- Purpose: the adjustable pivot of a toggle link in crimping pliers. Turning it must shift the link by at least 0.25 mm each way, to take up wear.
- Datum: axis of the frame bores and middle plane; z positive toward the near side.
- Near frame plate: 7 mm bore, z = 2.6 to 5.1. Far frame plate: 10 mm bore, z = -5.1 to -2.6.
- Link: 8.5 mm bore, 4.8 mm thick, between the plates.
- Adjusting wheel: 1.5 mm thick, on the far plate's outer face; its hole is 7.1 mm round with two flats 6 mm apart, and it must turn the pin.
- Load from the link: 4.6 kN.
- It is fitted from the far side, after the far plate and link are in line. Ends within 10 mm of the middle plane.
- Volume: 50,000 a year.

Fitting from one side means that every diameter must pass the bore before it. The journal is 9.96 mm, the cam 8.46 mm and the near shank 6.96 mm. With the cam 0.3 mm off centre, its high side reaches 4.53 mm from the axis, inside the journal's 4.98. Its low side, at 3.93 mm, still covers the shank's 3.48. The 0.3 mm throw meets the 0.25 asked for.

The far end carries flats 5.9 mm apart for the wheel. Both ends are held by DIN 6799 rings in 5 mm grooves; a 6 mm groove would vanish at the flats. The ends reach 8 mm on the near side and 9.5 mm on the far side, beyond the wheel.

Shear in the thinner shank is 2300 / 38 = 61 MPa, so wear decides the material: 42CrMo4, hardened and ground. The pin is turned from bar, with the cam turned off centre and the flats milled.

The part in FreeCAD (millimetres):

```python
"""Eccentric pin. Its diameters fall toward the near face, so that it goes in from the far one."""

import FreeCAD as App
import Part
from FreeCAD import Vector

T = 2.5
GAP = 5.2  # between the frame plates, and between the handle plates
FACE = GAP / 2 + T
THROW = 0.3
MAIN_D = 7
CAM_D, JOURNAL_D = 8.5, 10
FIT, PLAY = 0.04, 0.2  # of ground pins in ground bores; of what is moulded, headed or punched
PIN_END, PIN_CHAMFER = 8, 0.6
GROOVE = 5
GROOVE_W = 0.75
RING_Z = FACE + 0.15
WHEEL_T = 1.5
FLATS = 6
KEY_PLAY = 0.1
ECCENTRIC_END = PIN_END + WHEEL_T


def revolved(profile):
    """A round piece about z, from its corners as radius and z."""
    corners = [(0, profile[0][1]), *profile, (0, profile[-1][1])]
    points = [Vector(r, 0, z) for r, z in corners]
    face = Part.Face(Part.makePolygon(points + points[:1]))
    return face.revolve(Vector(0, 0, 0), Vector(0, 0, 1), 360)


def mirrored(profile):
    return [(x, -y) for x, y in profile[::-1]]


def pin_end(hole, groove, extra=0):
    """The profile of a pin from its ring groove outward."""
    radius, z, end = (hole - FIT) / 2, RING_Z + extra, PIN_END + extra
    return [(radius, z), (groove / 2, z), (groove / 2, z + GROOVE_W), (radius, z + GROOVE_W), (radius, end - PIN_CHAMFER), (radius - PIN_CHAMFER, end)]


shank, journal = (MAIN_D - FIT) / 2, (JOURNAL_D - FIT) / 2
collar = [(shank, -FACE), (journal, -FACE), (journal, -GAP / 2), (shank, -GAP / 2)]
part = revolved(mirrored(pin_end(MAIN_D, GROOVE, WHEEL_T)) + collar + pin_end(MAIN_D, GROOVE))

cam = Part.makeCylinder((CAM_D - FIT) / 2, GAP - PLAY, Vector(THROW, 0, -GAP / 2))

key = FLATS - KEY_PLAY
flats = [
    Part.makeBox(
        JOURNAL_D,
        (JOURNAL_D - key) / 2,
        ECCENTRIC_END - FACE,
        Vector(-JOURNAL_D / 2, y, -ECCENTRIC_END),
    )
    for y in (-JOURNAL_D / 2, key / 2)
]

result = part.fuse(cam).cut(flats).removeSplitter()
Part.show(result)
```
